In a crop sprayer's atomizer, this part joins a small motor to the disc that throws the drops, at 10,000 rpm and up to 0.025 N m. Heights are from the underside of the head. The motor's 2 mm shaft has a flat and points down to -6 mm, and a lip seal round it ends at +3 mm. Screw heads near the seal leave a circle 11.3 mm across. The disc's floor lies from -15.5 to -17 mm, and its 6.2 mm hole has two flats 4.8 mm apart. An M4 cap nut with 5.3 mm of thread holds it from below. A jet of pesticide strikes the part about 4 mm below the datum and must not climb to the seal. The disc comes off for cleaning. 400 a year.

It spins in pesticide and carries small threads, so I turn it from 303 stainless, which cuts cleanly.

The body is 8 mm across. A 2 mm bore takes 8 mm of the motor's shaft, and an M3 set screw bears on the flat. Above the place where the jet strikes, the top widens to a 10 mm rim. Liquid that creeps upward is flung off there, 1 mm short of the seal.

At the lower end a shoulder sets the disc's height and a 6 mm pilot centres it. Two flats, 4.6 mm apart, drive it, so the nut only has to hold. The pilot is 1.2 mm long and the disc's floor 1.5 mm thick, so the nut clamps the disc and not the pilot. A relief groove ends the M4 thread, and the stud enters the cap nut by 4.8 mm, short of its bottom.

The model, in build123d:

```python
"""Arbor. Joins motor and disc; its rim slings liquid away from the seal"""

import math
from build123d import *

UP = (Align.CENTER, Align.CENTER, Align.MIN)
DOWN = (Align.CENTER, Align.CENTER, Align.MAX)
SIDES = (1, -1)
DISC_SHAFT = 2
ARBOR_D = 8
ARBOR_TOP = 2
ARBOR_SET_Z = -3
SLINGER_D = 10
ARBOR_PILOT = 6
ARBOR_FLATS = 4.6  # they drive the disc
ARBOR_STUD_L = 6.3
ARBOR_RELIEF = 1.1
ARBOR_BORE_L = 11
DISC_Z = -17
DISC_WALL = 1.5
DISC_SEAT_Z = DISC_Z + DISC_WALL
ARBOR_PILOT_Z = DISC_Z + 0.3
ARBOR_END = DISC_SEAT_Z - ARBOR_STUD_L


def tan(degrees):
    return math.tan(math.radians(degrees))


def facing(at, z_dir, x_dir=None):
    """The place at a point whose z axis points the given way."""
    return Plane(origin=Vector(at), z_dir=z_dir, x_dir=x_dir).location


def turned(profile):
    """A round piece about z from its half section of (radius, z)."""
    with BuildPart() as piece:
        with BuildSketch(Plane.XZ):
            Polygon(*profile, align=None)
        revolve(axis=Axis.Z)
    return piece.part


def drilled(at, along, d, depth, tap=0, tap_depth=0, sink=0):
    """What a 118 degree drill takes away, and the tap or the countersink after it."""
    mouth = [(tap / 2, 0), (tap / 2, tap_depth), (d / 2, tap_depth)] if tap else [(sink / 2, 0), (d / 2, (sink - d) / 2)] if sink else [(d / 2, 0)]
    return turned([(0, 0), *mouth, (d / 2, depth), (0, depth + d / 2 / tan(59))]).moved(facing(at, along))


r, seat, pilot, end = ARBOR_D / 2, DISC_SEAT_Z, ARBOR_PILOT_Z, ARBOR_END
with BuildPart() as arbor:
    add(turned([(0, ARBOR_TOP), (SLINGER_D / 2, ARBOR_TOP), (SLINGER_D / 2, ARBOR_TOP - 1), (r, ARBOR_TOP - 2), (r, seat), (ARBOR_PILOT / 2, seat), (ARBOR_PILOT / 2, pilot), (1.5, pilot), (1.5, pilot - ARBOR_RELIEF),
                (2, pilot - ARBOR_RELIEF), (2, end + 0.5), (1.5, end), (0, end)]))
    with Locations(*[(0, s * (ARBOR_FLATS / 2 + 1), seat) for s in SIDES]):
        Box(ARBOR_D, 2, DISC_WALL, align=DOWN, mode=Mode.SUBTRACT)
    add(drilled((0, 0, ARBOR_TOP), (0, 0, -1), DISC_SHAFT, ARBOR_BORE_L), mode=Mode.SUBTRACT)
    with Locations(facing((0, 0, ARBOR_SET_Z), (1, 0, 0))):
        Cylinder(1.5, r, align=UP, mode=Mode.SUBTRACT)

result = arbor.part
```
